This part carries the tail wheel of a 90 g model plane, and plugs by hand into a socket in the tail. Weight here costs over 4 times as much at the battery.

Datum: the socket's mouth, on the axis of its vertical leg hole; x forward, z up. The socket takes 1 mm round stock: a leg up to z 7.7 and a foot running 14 mm forward from it, with a sprung catch that closes under the foot. The wheel's centre is at x −10, y 0, z −6.35. It turns on a 1.2 mm bore in a hub 4.4 mm long, needs 0.2 mm of side play, and is kept on by a push-on cap with a 5 mm deep hole, on the left.

Standing load is 0.15 N; allow ten times that in landing. Outdoor use, wet grass included. Quantity: 30,000 a year.

One bent wire can be foot, leg, spring and axle at once, and it weighs about 0.3 g. I use stainless spring steel, 1.4310, 1 mm thick as the socket asks, formed on a wire bender with 2 mm bend radii. Plain spring steel would rust in wet grass and bind the wheel on its axle.

The foot runs 14 mm forward in the socket, which keeps the leg from turning and gives the catch something to hold. Below the mouth the leg goes down 2 mm, then slants back and 5.5 mm to the right, to come round the wheel. There it turns square across and becomes the axle. The axle ends 7.4 mm left of the centre: half the hub, the play and the cap's 5 mm.

With 1.5 N on the wheel, 10 mm behind the leg, the bending moment is 15 N mm. The wire's section modulus is 0.098 mm3, so the stress is about 150 MPa, far below what spring steel bears. The slanted part trails the wheel behind its leg.

CAD program (build123d, mm):

```python
"""Tail gear, in the aircraft's own frame: x forward, y to the left, z up. The brief's datum, at the socket's mouth, is x -254, y 0, z -16.5 here."""

import math
from build123d import *

STANCE = 11
AXLE_X = -10.5
AXLE_Z = -65.5
TYRE_D = 25
WHEEL_PLAY = 0.2
CAP_DEEP = 5
TAIL_WHEEL_X = -264
TAIL_WHEEL_D = 12
TAIL_HUB_HALF = 2.2
TAIL_GEAR_D, TAIL_GEAR_X, TAIL_GEAR_TOP, TAIL_KNEE, TAIL_ANKLE_Y, TAIL_FOOT = 1, -254, -8.8, -18.5, -5.5, 14


def sin(angle):
    return math.sin(math.radians(angle))


def cos(angle):
    return math.cos(math.radians(angle))


DATUM = TYRE_D / 2 - AXLE_X * sin(STANCE) - AXLE_Z * cos(STANCE)
TAIL_WHEEL_Z = (TAIL_WHEEL_D / 2 - DATUM - TAIL_WHEEL_X * sin(STANCE)) / cos(STANCE)


def tail_gear_path():
    return [Vector(p) for p in [(TAIL_GEAR_X + TAIL_FOOT, 0, TAIL_GEAR_TOP), (TAIL_GEAR_X, 0, TAIL_GEAR_TOP), (TAIL_GEAR_X, 0, TAIL_KNEE),
                                (TAIL_WHEEL_X, TAIL_ANKLE_Y, TAIL_WHEEL_Z), (TAIL_WHEEL_X, TAIL_HUB_HALF + WHEEL_PLAY + CAP_DEEP, TAIL_WHEEL_Z)]]


corners = tail_gear_path()
diameter = TAIL_GEAR_D  # stainless spring steel wire, 1.4310
radius = None

with BuildPart() as wire:
    with BuildLine():
        FilletPolyline(*corners, radius=radius or 2 * diameter)
    with BuildSketch(Plane(corners[0], z_dir=corners[1] - corners[0])):
        Circle(diameter / 2)
    sweep()

result = wire.part
```
